- Passes the torque of a strain wave gear to a robot joint's output: 40 N m rated, 56 N m peak, reversing.
- Datum: joint axis; z from the joint's seam inward.
- Crossed roller bearing: inner race 50 mm bore, z = 5 to 18. It has to be clamped without play.
- Output flange: enters the race from the seam and ends at z = 7.5. It brings eight M4 × 12 screws on a 41.5 mm circle, heads at z = 1.5.
- Gear cup: its boss, 32 mm across and 4.3 mm thick with a 16 mm bore, seats at z = 24.5. Eight M5 × 12 screws on a 24 mm circle hold it through a 1.5 mm washer. The thin wall round the boss flexes and must touch nothing.
- Cable sleeve: 8 mm outside, 6 mm bore, starts at z = 8.7, runs through the cup and turns with it.
- Greased and enclosed. 4,000 a year.

Torque enters on a 24 mm circle, so each M5 screw must hold 56 / (8 × 0.012) = 580 N by friction. At 0.15 that takes 3.9 kN of pull on about 6 mm of thread. I choose 7075 for those threads and turn the hub from bar.

A seat of 49.988 mm fills the race from z = 7.7, and a 56 mm shoulder bears on its inner face at z = 18. The seat stops 0.2 mm short of the output flange. So the M4 screws pull flange and shoulder together on the race, and all of their force clamps it.

The gear cup sits on a 32 mm boss raised by 0.5 mm, which keeps the flexing wall off the hub. A 15.96 mm pilot, 2.5 mm high, centres it. Both circles are tapped right through and set half a pitch apart, which leaves 6 mm of metal between their threads.

The sleeve's 8 mm bore ends on a 1 mm shoulder with a 7 mm hole. That sets the sleeve's height and lets the wires pass.

The model, in CadQuery:

```python
"""Large hub."""

import math
import cadquery as cq

FIT, PRESS, LEAD = 0.04, 0.012, 0.4  # play on the diameter of a spigot; play on the diameter of the seat in the bearing's inner race (g5); lead-in chamfer
RING_T = 5
PILOT_L = 2.5
CLAMP_GAP = 0.2
HUB_SPIGOT = 2.5
SLEEVE_D = 8
SLEEVE_STOP = 1
HUB_WAY = 7

# z runs from the seam toward the cap
roller = (50, 80, 13, 64.3)  # crossed roller bearing: bore, outside, width, rollers' circle
hub_t = 6.5
cup = (50.8, 21.3, 32, 24, 16)  # flexspline: pitch diameter, length below the teeth, boss, bolt circle, bore
bolts = 8  # in the flexspline, and in the output flange
cup_screw = (5, 12)  # thread, length
flange_screw = (4, 12)

hub_pcd = roller[0] - 2 * flange_screw[0] - 0.5
z_pilot, z_roller = RING_T + PILOT_L, RING_T + roller[2]
z_hub, z_cup = z_pilot + CLAMP_GAP, z_roller + hub_t


def corners(outline):
    """The points of an outline; a third number at a point is its chamfer."""
    points = []
    for before, here, after in zip(outline[-1:] + outline[:-1], outline, outline[1:] + outline[:1]):
        if len(here) == 2:
            points.append(here)
        else:
            points += [tuple(here[i] + (other[i] - here[i]) * here[2] / math.dist(here[:2], other[:2]) for i in (0, 1)) for other in (before, after)]
    return points


bore, way, race = SLEEVE_D / 2, HUB_WAY / 2, (roller[0] - PRESS) / 2
shoulder, pilot, top = roller[0] / 2 + 3, (cup[4] - FIT) / 2, z_cup + HUB_SPIGOT
hub_outline = [(way, z_hub, LEAD), (race, z_hub, LEAD), (race, z_roller), (shoulder, z_roller), (shoulder, z_cup - 0.5), (cup[2] / 2, z_cup - 0.5),
               (cup[2] / 2, z_cup), (pilot, z_cup), (pilot, top, LEAD), (bore, top, LEAD), (bore, z_hub + SLEEVE_STOP), (way, z_hub + SLEEVE_STOP)]

result = (
    cq.Workplane("XZ")
    .polyline(corners(hub_outline))
    .close()
    .revolve(360, (0, 0), (0, 1))
    .copyWorkplane(cq.Workplane("XY", origin=(0, 0, z_hub)))
    .polarArray(cup[3] / 2, 0, 360, bolts)
    .circle(cup_screw[0] / 2)
    .cutBlind(z_cup - z_hub)
    .copyWorkplane(cq.Workplane("XY", origin=(0, 0, z_hub)))
    .polarArray(hub_pcd / 2, 180 / bolts, 360, bolts)
    .circle(flange_screw[0] / 2)
    .cutBlind(z_cup - z_hub)
)
```
